On a quadcopter, a tilting camera cage is carried at the nose by two anchors, which also hold floor and deck apart. This is the left one. Sizes count from the tilt axis, rearward and up; the anchor's mid-plane is 15 mm left of the centre line.

- Cage: a band of 15 mm outer radius and 6 mm width turns against the anchor. Its flange runs 11.9 mm from the centre line.
- Two M3 bolts clamp the band, 28° and 66° below the rearward horizontal. They start on the axis 1.2 mm outboard of the mid-plane and lean 5° inward.
- Floor: 4 mm thick, top at -15, front edge at 13, M3 bolt from below at 18.3. A groove underneath is 6.08 mm wide and 0.5 mm deep.
- Deck: 2 mm thick, underside at 5, front edge at 17.4, M3 bolt from above at 21.
- Shield both front edges.
- Half of a 100 N knock, 34 mm from the axis.
- 1,500 a year.

Nearly everything here lies in one plane, so the anchor is a 6 mm thick profile milled from plate, with the threads drilled afterwards in a jig. Grade 2 titanium gives ductile metal round four small threads and doesn't rust.

The front is a cradle of 15.03 mm radius over about 99°. The band beds in it, so a frontal knock goes mostly into the cradle and little into the bolts. For both clamp bolts I leave about 3 mm of thread, one diameter.

Below, foot and jaw fork over the floor. The jaw is 1.4 mm thick, runs in the groove and so keeps the anchor square. It has 0.04 mm of play, which the bolt from below closes as it pulls into the foot. A lip rises in front of the deck, 0.2 mm clear of its edge. Round reliefs in the inside corners let the plates' square edges seat. A window behind the cradle saves mass.

The model, in CadQuery:

```python
"""Left anchor, drawn lying on its side: from the tilt axis x runs rearward and y up, and z runs outward from the mid-plane."""

import math
import cadquery as cq


def polar(radius, degrees):
    return radius * math.cos(math.radians(degrees)), radius * math.sin(math.radians(degrees))


MAIN_T = 4
STACK_H = 20
TOP_T = 2
M3 = 3
M3_CLEAR = 3.2
ANCHOR_Y, ANCHOR_W = 15, 6
NOSE_BOLT = (-52.7, ANCHOR_Y)
DECK_BOLT = (-50, ANCHOR_Y)
LIP_GAP = 0.2  # between a routed edge and the metal lip that shields it
NOSE_X = -58
GROOVE_DEPTH = 0.5
DECK_FRONT_X = -53.6
PIVOT_X, PIVOT_H = -71, 15
CRADLE_R = 15.03
TILT_BOLTS = (-66, -28)
BOLT_LEAN, LEAN_R = 5, 13.8
LEAN_Z = ANCHOR_Y + LEAN_R * math.tan(math.radians(BOLT_LEAN))  # where their axes meet the tilt axis
RELIEF_R, RELIEF_OFF = 1.1, 0.72  # corner reliefs let square plate edges seat
FOOT_V, HEAD_V = -PIVOT_H, STACK_H - PIVOT_H
FORK_U, LIP_U = NOSE_X - PIVOT_X - LIP_GAP, DECK_FRONT_X - PIVOT_X - LIP_GAP
HEEL_U, JAW_T, JAW_PLAY, FORK_LEAD_IN = 22.5, 1.4, 0.04, 0.6
JAW_V = FOOT_V - (MAIN_T - GROOVE_DEPTH) - JAW_PLAY
CRADLE_UNDERSIDE = [(10.9, -15, 2.2), (5.2, -17.5, 1), (2.4, -16.5, 0.6)]
ANCHOR_OUTER = [(*polar(CRADLE_R, -82), 0.6, CRADLE_R), (*polar(CRADLE_R, 17), 1), (16, HEAD_V + TOP_T, 0.4), (LIP_U, HEAD_V + TOP_T, 0), (LIP_U, HEAD_V, 0),
                (25.2, HEAD_V, 0.3), (25.2, 3, 2), (23.5, -3, 10), (HEEL_U, -12, 5), (HEEL_U, FOOT_V, FORK_LEAD_IN), (FORK_U, FOOT_V, 0), (FORK_U, JAW_V, 0),
                (HEEL_U, JAW_V, FORK_LEAD_IN), (HEEL_U, JAW_V - JAW_T, 0.3), (11, JAW_V - JAW_T, 1.2), *CRADLE_UNDERSIDE]
ANCHOR_WINDOW = [(13.4, -12, 1.1), (20.8, -12, 1.1), (21.9, -2.6, 3), (20, 2, 1.1), (17, 2, 1.1), (17.3, -6.3, 5)]
ANCHOR_RELIEFS = [(LIP_U, HEAD_V, 1, 1), (FORK_U, FOOT_V, 1, -1), (FORK_U, JAW_V, 1, 1)]  # corner, and the way it opens
ANCHOR_DIMPLE, DIMPLE_DEPTH = [(22, 2.9, 0.55), (22.5, -1.2, 0.55), (24.3, 2.9, 0.55)], 0.6  # a small triangle in the outer face
DECK_THREAD, FOOT_THREAD, CRADLE_THREAD = 5, 4.5, 4.8


def outline(corners):
    """A closed wire through the corners, each rounded to its radius."""
    edges = []
    for here, there in zip(corners, corners[1:] + corners[:1]):
        a, b = cq.Vector(*here[:2]), cq.Vector(*there[:2])
        if len(here) > 3:
            chord = b - a
            sag = here[3] - math.sqrt(here[3] ** 2 - chord.Length**2 / 4)
            middle = (a + b) * 0.5 + cq.Vector(chord.y, -chord.x).normalized() * sag
            edges.append(cq.Edge.makeThreePointArc(a, middle, b))
        else:
            edges.append(cq.Edge.makeLine(a, b))
    face = cq.Face.makeFromWires(cq.Wire.assembleEdges(edges))
    for x, y, radius, *_ in corners:
        if radius:
            corner = min(face.Vertices(), key=lambda v: math.hypot(v.X - x, v.Y - y))
            face = face.fillet2D(radius, [corner])
    return face.outerWire()


def relief_centres(reliefs):
    return [(x + dx * RELIEF_OFF, y + dy * RELIEF_OFF) for x, y, dx, dy in reliefs]


def tilt_bolt_axis(angle):
    """The left side's: its origin lies on the tilt axis, and z points along the bolt into the cradle."""
    cos, sin = polar(1, BOLT_LEAN)
    return cq.Plane((0, 0, LEAN_Z), normal=(*polar(cos, angle), -sin))


def tapped_holes_of_anchor():
    """Mouth, direction and depth of each M3 thread of the left anchor."""
    holes = [((DECK_BOLT[0] - PIVOT_X, HEAD_V, 0), (0, -1, 0), DECK_THREAD), ((NOSE_BOLT[0] - PIVOT_X, FOOT_V, 0), (0, 1, 0), FOOT_THREAD)]
    for axis in map(tilt_bolt_axis, TILT_BOLTS):
        mouth = axis.origin + axis.zDir * (CRADLE_R - 0.2) - cq.Vector(0, 0, ANCHOR_Y)
        holes.append((mouth.toTuple(), axis.zDir.toTuple(), CRADLE_THREAD))
    return holes


anchor = cq.Workplane("XY").add(outline(ANCHOR_OUTER)).toPending().extrude(ANCHOR_W / 2, both=True)
window = cq.Workplane("XY").add(outline(ANCHOR_WINDOW)).toPending().extrude(ANCHOR_W, both=True)
anchor = anchor.cut(window)
for x, y in relief_centres(ANCHOR_RELIEFS):
    anchor = anchor.cut(cq.Workplane("XY").moveTo(x, y).circle(RELIEF_R).extrude(ANCHOR_W, both=True))

for mouth, way, depth in tapped_holes_of_anchor():
    anchor = anchor.cut(cq.Workplane(cq.Plane(mouth, normal=way)).circle(M3 / 2).extrude(depth))

jaw_hole = (
    cq.Workplane(cq.Plane((NOSE_BOLT[0] - PIVOT_X, JAW_V, 0), normal=(0, -1, 0)))
    .circle(M3_CLEAR / 2)
    .extrude(JAW_T)
)
dimple = (
    cq.Workplane("XY")
    .add(outline(ANCHOR_DIMPLE))
    .toPending()
    .extrude(DIMPLE_DEPTH)
    .translate((0, 0, ANCHOR_W / 2 - DIMPLE_DEPTH))
)
anchor = anchor.cut(jaw_hole).cut(dimple)

result = anchor
```
